A robot's tool shaft, Ø16 and 400 mm long, slides up and down through its nuts. Two of these collars, one near each end, limit its stroke by meeting rubber buffers of Ø18 inside and Ø32 outside. We need 2,400 a year, both to one drawing.

At worst, 6.4 kg arrives at 1.1 m/s with the motor still pushing 433 N. The screw nut that drives the shaft, its belt pulleys and the motor's rotor spin as it slides, and bring about 3.9 J on top of the load's own 3.9 J. If the buffer stops all this within 5 mm, the collar sees about 2 kN on average along the shaft.

The upper collar ends level with the shaft's top. There a circlip sits in the shaft, its underside 2.5 mm below the end and its lugs reaching 10.7 mm from the axis. It must back the collar, because a slip there would let the load drop.

The lower collar enters a Ø44 opening in a plastic cover. A 2 mm notch in that opening marks the tool's zero angle, and the collar must show a matching mark. Hands come near. Position and angle are set at assembly.

Position and angle are set at assembly, so the collar clamps: a ring slit on one side and closed by one M4 screw. It is turned from 6061, which keeps the moving mass low, then slit and drilled, and anodised against handling.

At 41 mm outside, it covers the whole buffer and passes the Ø44 opening with 1.5 mm all round. A height of 14 mm gives the screw's 7.5 mm counterbore room between the two faces. The screw stands 13 mm from the axis, and its head is sunk inside the outline, so nothing catches a hand.

The slit is 2 mm wide and serves as the zero mark as well.

A Ø24 recess, 2.5 mm deep, in the face away from the buffer takes the circlip and clears its lugs. The upper collar thus bears on the clip if its clamp slips. The lower one has the same recess and does not use it, which keeps one drawing for both.

As drawn, the lower collar may slip in the worst stop. Its screw pulls about 4 kN, 27 mm from the middle of the ring's solid back, and the shaft's axis is 14 mm from there, so each half presses on the shaft with about 7.7 kN. The two halves hold 2.3 kN at a friction of 0.15, but only 1.5 kN on a greased shaft at 0.1. The buffer pushes with 2 kN on average, and with more at its peak. The shaft must therefore get a second groove and circlip, in the lower collar's recess. The collar itself stays as it is: the clip then sets its height, and the clamp its angle.

The model, in OpenSCAD:

```openscad
// Stop collar.

$fn = 96;

SHAFT_D = 16;
COLLAR_D = 41;
COLLAR_HIGH = 14;
COLLAR_SLIT = 2;
COLLAR_SCREW_R = 13;
COLLAR_SEAT = 5;
COLLAR_HEAD_D = 7.5;
COLLAR_THREAD = 13.5;
COLLAR_RECESS = [24, 2.5];
PITCH = [[3, 0.5], [4, 0.7], [5, 0.8], [6, 1], [8, 1.25]];
CLEAR = [[3, 3.4], [4, 4.5], [5, 5.5], [6, 6.6]];
LEAD_IN = 0.5;
eps = 0.01;

module hole(d, deep) {
    translate([0, 0, -deep])
        cylinder(d = d, h = deep + eps);
}

// Blind tapped hole: the tap drill goes three pitches deeper.
module tapped(d, deep) {
    pitch = lookup(d, PITCH);
    hole(d, deep);
    hole(d - pitch, deep + 3 * pitch);
}

module ring(outer, inner, high, c) {
    rotate_extrude()
        polygon([
            [inner + c, 0],
            [outer - c, 0],
            [outer, c],
            [outer, high - c],
            [outer - c, high],
            [inner + c, high],
            [inner, high - c],
            [inner, c]
        ]);
}

module collar() {
    difference() {
        ring(COLLAR_D / 2, SHAFT_D / 2, COLLAR_HIGH, LEAD_IN);

        translate([0, -COLLAR_SLIT / 2, -eps])
            cube([COLLAR_D, COLLAR_SLIT, COLLAR_HIGH + 2 * eps]);

        translate([COLLAR_SCREW_R, COLLAR_SEAT, COLLAR_HIGH / 2])
            rotate([-90, 0, 0]) {
                tapped(4, COLLAR_THREAD);
                hole(lookup(4, CLEAR), COLLAR_SEAT);
                cylinder(d = COLLAR_HEAD_D, h = COLLAR_D);
            }

        // for the circlip that backs the upper collar
        translate([0, 0, COLLAR_HIGH])
            hole(COLLAR_RECESS[0], COLLAR_RECESS[1]);
    }
}

collar();
```
